Under the roof of a robot's forearm cover, this piece holds two cable fittings so that the plastic cover doesn't have to. Datum: elbow axis at the piece's top face, x forward.

- Conduit fitting: M32 × 1.5 at x 0, with a 43 mm collar and an 11 mm stub.
- Cable gland: M25 × 1.5 at x 51, stub likewise.
- Support below: a bar from x 68.5 to 83.5, 72 mm wide, top at z −8, M5 threads at (76, ±25).
- Cover: the roof is 1.5 mm above the datum. The rear wall is round, with an inner radius of 46.6 mm, and holds one M4 screw at z −4. The side walls leave 75 mm.
- A tug of 50 N on the conduit, in any direction, 38 mm above the datum.
- Seen through the roof's opening. 200 a year.

Both fittings screw straight into the piece, so it needs real threads: in 8 mm of 6061, a pitch of 1.5 mm gives five turns. The stubs end 3 mm below. It is milled in two set-ups, and the ports are tapped once the plate is to thickness. The M4 hole in the rear edge takes a third set-up. It is anodised black, as it shows through the roof.

The plate reaches back from the bar as a cantilever. The weakest section lies across the gland's port, where about 44 mm of width remain. The worst tug of 50 N slants up and forward: from 38 mm above the datum to the middle of that section, its lever is √(51² + 42²) = 66 mm. It gives 50 × 66 / 466 mm³ = 7.1 MPa there, so the threads set the thickness, not the strength.

It is 72 mm wide over the bar and tapers to 52 mm. The tail is rounded to 46.5 mm to sit just inside the cover's rear wall, and takes the cover's M4 screw in its edge. The M5 heads are sunk 4 mm. They stand 1 mm proud, which still clears the roof by 0.5 mm.

CAD program (CadQuery, mm):

```python
"""Conduit plate."""

import math
import cadquery as cq

PITCH = {3: 0.5, 4: 0.7, 5: 0.8, 20: 1.5, 24: 1, 25: 1.5, 32: 1.5}
CLEARANCE = {3: 3.4, 4: 4.5, 5: 5.5, 8: 9}
COUNTERBORE = {3: (6, 3.5), 4: (8, 4.5), 5: (10, 5.5)}  # diameter, depth


def pairs(*points):
    """Each point, and its mirror image in the middle plane."""
    return [(x, side * y) for x, y in points for side in (-1, 1)]


CONDUIT_THREAD = 32
TRAY_T = 36
TRAY_R = 51
COVER_H = 191
COVER_WALL = 2.5
COVER_DRAFT = 0.6
GLAND_X, GLAND_THREAD = 51, 25  # M25 x 1.5
ROOF_Z = TRAY_T + COVER_H
HEAD_Z, HEAD_PORTS = ROOF_Z - 4, [(0, CONDUIT_THREAD), (GLAND_X, GLAND_THREAD)]  # the fittings stand on a plate under the roof
STAY_X = 76
STAY_T = 15
STAY_W = 72
HEAD_T = 8
HEAD_TAIL_W = 52
STAY_H = HEAD_Z - HEAD_T - TRAY_T
STAY_TOP_SCREWS = pairs((STAY_X, 25))
REAR_WALL_R = round(TRAY_R - (STAY_H - 1) * math.tan(math.radians(COVER_DRAFT)), 2)  # the cover's outside, at the rear screw
HEAD_R = REAR_WALL_R - COVER_WALL - 0.1
FRAME_SCREW = 5
COVER_SCREW, COVER_SCREW_DEPTH = 4, 9.5


def head_outline():
    """Square over the frame; its tail fits the cover's round rear wall."""
    front, tail = STAY_X + STAY_T / 2, -math.sqrt(HEAD_R ** 2 - (HEAD_TAIL_W / 2) ** 2)
    return (
        cq.Workplane("XY")
        .moveTo(tail, -HEAD_TAIL_W / 2)
        .threePointArc((-HEAD_R, 0), (tail, HEAD_TAIL_W / 2))
        .lineTo(front - STAY_T, STAY_W / 2)
        .lineTo(front, STAY_W / 2)
        .lineTo(front, -STAY_W / 2)
        .lineTo(front - STAY_T, -STAY_W / 2)
        .close()
    )


plate = head_outline().extrude(-HEAD_T)
for x, d in HEAD_PORTS:
    plate = plate.cut(cq.Workplane("XY").center(x, 0).circle(d / 2).extrude(-HEAD_T))

# frame screws
plate = (
    plate.faces(">Z")
    .workplane(origin=(0, 0, 0))
    .pushPoints(STAY_TOP_SCREWS)
    .cboreHole(CLEARANCE[FRAME_SCREW], COUNTERBORE[FRAME_SCREW][0], HEAD_T / 2)
)

# cover: pilot drill, then thread
rear = cq.Workplane("YZ", origin=(-HEAD_R, 0, -HEAD_T / 2))
pilot_d = round(COVER_SCREW - PITCH[COVER_SCREW], 2)
plate = plate.cut(rear.circle(pilot_d / 2).extrude(COVER_SCREW_DEPTH + 2 * PITCH[COVER_SCREW]))
plate = plate.cut(rear.circle(COVER_SCREW / 2).extrude(COVER_SCREW_DEPTH))

result = plate
```
